A resistor lead in the tap changer passes a metal clamp ear that can differ from it by 1,000 V. We need a support that keeps the lead at least 12 mm from the ear.

Datum is an M6 thread, 12 mm deep, in the ear's flat side face. The ear's front edge, rounded by 2 mm, is 9 mm forward of it. The lead is 6.3 mm thick over its glass sleeve and runs vertically, 38 mm forward of the thread. A cable tie 3.6 mm wide holds it 4 mm below the thread's height. On the ear's front face sits a screw head 13 mm across, centred 21 mm above the thread and 10 mm in from the side face; stay clear of it.

The load is the lead's weight and the jerk of each 36° switching stroke. Surroundings: oil at up to 115 °C. Quantity: 900 a year, three per changer.

The support must insulate in hot oil and stay put on a single screw. Cast epoxy does both if its glass transition is at least 130 °C, since it softens from some 10 °C below that point and would then creep under the screw, and the flat shape needs only a simple mould for 900 a year.

It is a plate 58 x 22 mm and 8 mm thick, reaching forward from the screw. At the tie the lead lies about 28 mm from the ear. Two slots of 7 x 3 mm leave a 5 mm bar between them, and the tie goes round bar and lead. The outer face has its edges rounded by 1.5 mm, since the glass sleeve crosses them.

One screw alone would let the plate swing. A lip 5 mm deep therefore hooks round the ear's front edge with 0.2 mm of play. It reaches far enough inward to meet the neighbouring screw head, so it stops 7 mm above the thread's centre, 7.5 mm short of that head.

The model, in CadQuery:

```python
"""Lead support. Holds the resistor lead off the metal clamp ear; its lip round the ear's front edge keeps it from turning.

The origin is the thread's centre on the ear's side face; x points forward, y up and z away from the ear.
The sizes named X and Z are places forward and up from the changer's own datum; only their differences count here.
"""

import cadquery as cq

EAR_X = 24
SUPPORT_T = 8
SUPPORT_H = 22
SUPPORT_BOLT_X = 15
SUPPORT_Z = 49
SUPPORT_TIE_X = 53
SUPPORT_TIE_Z = 45
TIE_SLOT_L, TIE_SLOT_W, TIE_BAR = 7, 3, 5  # for ties 3.6 wide

tie, lip, half = SUPPORT_TIE_X - SUPPORT_BOLT_X, EAR_X - SUPPORT_BOLT_X + 0.2, SUPPORT_H / 2

plate = (
    cq.Workplane("XY")
    .box(tie + 20, SUPPORT_H, SUPPORT_T, centered=(False, True, False))
    .translate((-10, 0, 0))
    .edges("|Z and <X")
    .fillet(6)
    .edges("|Z and >X")
    .fillet(4)
    .faces(">Z")
    .edges()
    .fillet(1.5)
)

plate = (
    plate.faces(">Z")
    .workplane(origin=(0, 0, 0))
    .pushPoints([(tie + side * (TIE_BAR + TIE_SLOT_W) / 2, SUPPORT_TIE_Z - SUPPORT_Z) for side in (1, -1)])
    .slot2D(TIE_SLOT_L, TIE_SLOT_W, 90)
    .cutThruAll()
)
plate = plate.faces(">Z").workplane(origin=(0, 0, 0)).hole(6.6)

ear_lip = (
    cq.Workplane("XY")
    .box(6, SUPPORT_H - 4, 5, centered=False)
    .translate((lip, -half, -5))
)

result = plate.union(ear_lip)
```
